This drum winds the cord that opens a soft finger and keeps it tight by a spring. It turns loosely on a 9 mm shaft. Distances run from the cord's plane toward the spring.

The 0.6 mm cord ends in a loop, arrives at 0° with its centre at radius 6.5 mm, and winds toward negative angles. The drum turns from −30 to +90° and mustn't shed the loop. A flange on the shaft lies at −2.9 mm. The spring, 12.6 mm inside, begins at 3.0 mm; its 1.4 mm leg reaches back to −1.9 mm at radius 7.5 mm, 162°, with 0.26 N m. A collar has two dogs, from 100 to 170° and opposite, at radius 4.65 to 5.8 mm, from 5.8 to 8.3 mm. Against them the drum may turn 35° back and 10° forward, then take 0.6 N m. It passes a 19 mm hole; 600 a year.

Horn, dogs and a seat for the spring's leg on one small drum suit sintering. PA12 runs on the shaft without grease, and tumbling smooths the groove for the cord.

The groove's core is 12.4 mm across, so the cord's centre winds at 6.5 mm. Flanges of 18.6 mm pass the 19 mm hole.

The loop hangs on a horn at −125°, which leans 15° away from the pull, so tension draws the loop to its root. At +90° the cord still lies round 35° of the drum.

The spring's leg is longer than a flange is thick. The groove is therefore filled between 115 and 185°, where the cord never lies, and the leg's hole runs through there. An 11.6 mm sleeve supports the coil from inside.

Two dogs of 65° face the collar's two of 70°, which leaves the 45° of free turn. At 0.6 N m each bears 57 / (1.15 × 2.3) = 22 MPa.

The model, in FreeCAD:

```python
"""Take-up drum. z runs along the shaft toward the spring; the cord's plane lies at z = 5.6."""

import math
import FreeCAD as App
import Part
from FreeCAD import Vector

EDGE = 0.3
CORD_D = 0.6
CORD_X = 6.5
WIND_R = CORD_X
SHAFT_D = 9
SHAFT_PLAY = 0.3
TAKE_UP_Y, TAKE_UP_W, TAKE_UP_WALL, TAKE_UP_D, ARBOR_D = 5.6, 3.5, 1, 18.6, 11.6
TAKE_UP_RANGE = (-35, 10)  # between the dogs: it takes in 4 of cord, which bend, stretch and creep set free, and gives 1.1
COLLAR_DOG, DOG_Y = (100, 170), (11.2, 13.9)  # from, to: round the shaft and along it
HORN, HORN_ANGLE, HORN_LEAN = (4, 1.9, 2.4), -125, 15  # the opening cord's hook: long, wide, high
SPRING_WIRE = 1.4
SPRING_D = 14
SPRING_PITCH = 1.5
SPRING_BEND, SPRING_LEG, SPRING_Y, SPRING_ANGLE = 2.8, 2.7, 9.3, 140
CORE_R = WIND_R - CORD_D / 2
Z = Vector(0, 0, 1)
SPRING = App.Placement(Vector(0, 0, SPRING_Y), App.Rotation(Z, SPRING_ANGLE))
SPRING_RISE = math.degrees(math.atan(SPRING_PITCH / (math.pi * SPRING_D)))


def spring_seat():
    """For the spring's lower end, a hole for its leg and a notch for its bend."""
    root = Vector(SPRING_D / 2, SPRING_BEND, -SPRING_BEND * math.tan(math.radians(45 + SPRING_RISE / 2)))
    hole = Part.makeCylinder(SPRING_WIRE / 2 + 0.1, 3 * SPRING_LEG, root - Z * (1.5 * SPRING_LEG))
    notch = Part.makeBox(4, 4.8, SPRING_BEND - 0.1, root + Vector(-1, -3.7, 0.1))
    return hole.fuse(notch).transformed(SPRING.toMatrix())


def sector(inner, outer, start, arc, z, height):
    base = Vector(0, 0, z)
    wedge = Part.makeCylinder(outer, height, base, Z, arc)
    return wedge.cut(Part.makeCylinder(inner, height, base)).rotated(Vector(0, 0, 0), Z, start)


def dogs(start, end, z, height):
    return [sector((SHAFT_D + SHAFT_PLAY) / 2, ARBOR_D / 2, start + turn, end - start, z, height) for turn in (0, 180)]


def horn():
    length, width, height = HORN
    s, w = (length - width) / 2, width / 2
    outline = [
        Part.LineSegment(Vector(0, -s, -w), Vector(0, s, -w)),
        Part.Arc(Vector(0, s, -w), Vector(0, s + w, 0), Vector(0, s, w)),
        Part.LineSegment(Vector(0, s, w), Vector(0, -s, w)),
        Part.Arc(Vector(0, -s, w), Vector(0, -s - w, 0), Vector(0, -s, -w)),
    ]
    slot = Part.Face(Part.Wire([edge.toShape() for edge in outline]))
    place = (App.Placement(Vector(0, 0, 0), App.Rotation(Z, HORN_ANGLE))
             * App.Placement(Vector(CORE_R - 1, 0, TAKE_UP_Y), App.Rotation(Z, -HORN_LEAN)))
    return slot.extrude(Vector(height + 1, 0, 0)).transformed(place.toMatrix())


bore, near, far = (SHAFT_D + SHAFT_PLAY) / 2, TAKE_UP_Y - TAKE_UP_W / 2, TAKE_UP_Y + TAKE_UP_W / 2
foot, face, r = near - TAKE_UP_WALL, far + TAKE_UP_WALL, TAKE_UP_D / 2

profile = [(bore + EDGE, foot), (r, foot), (r, near), (CORE_R, near), (CORE_R, far), (r, far), (r, face), (ARBOR_D / 2, face),
           (ARBOR_D / 2, DOG_Y[0]), (bore, DOG_Y[0]), (bore, foot + EDGE), (bore + EDGE, foot)]
drum = Part.Face(Part.makePolygon([Vector(x, 0, z) for x, z in profile])).revolve(Vector(0, 0, 0), Z, 360)

# where the cord never lies, the groove is filled for the spring's leg
pad = sector(CORE_R - 1, r, SPRING_ANGLE - 25, 70, near, TAKE_UP_W)
teeth = dogs(COLLAR_DOG[1] - 180 - TAKE_UP_RANGE[0], COLLAR_DOG[0] - TAKE_UP_RANGE[1], DOG_Y[0], DOG_Y[1] - DOG_Y[0] - 0.2)
# The horn leans away from the cord, whose loop is drawn down to its root
drum = drum.multiFuse([pad, *teeth, horn()]).removeSplitter()

result = drum.cut(spring_seat()).removeSplitter()
Part.show(result)
```
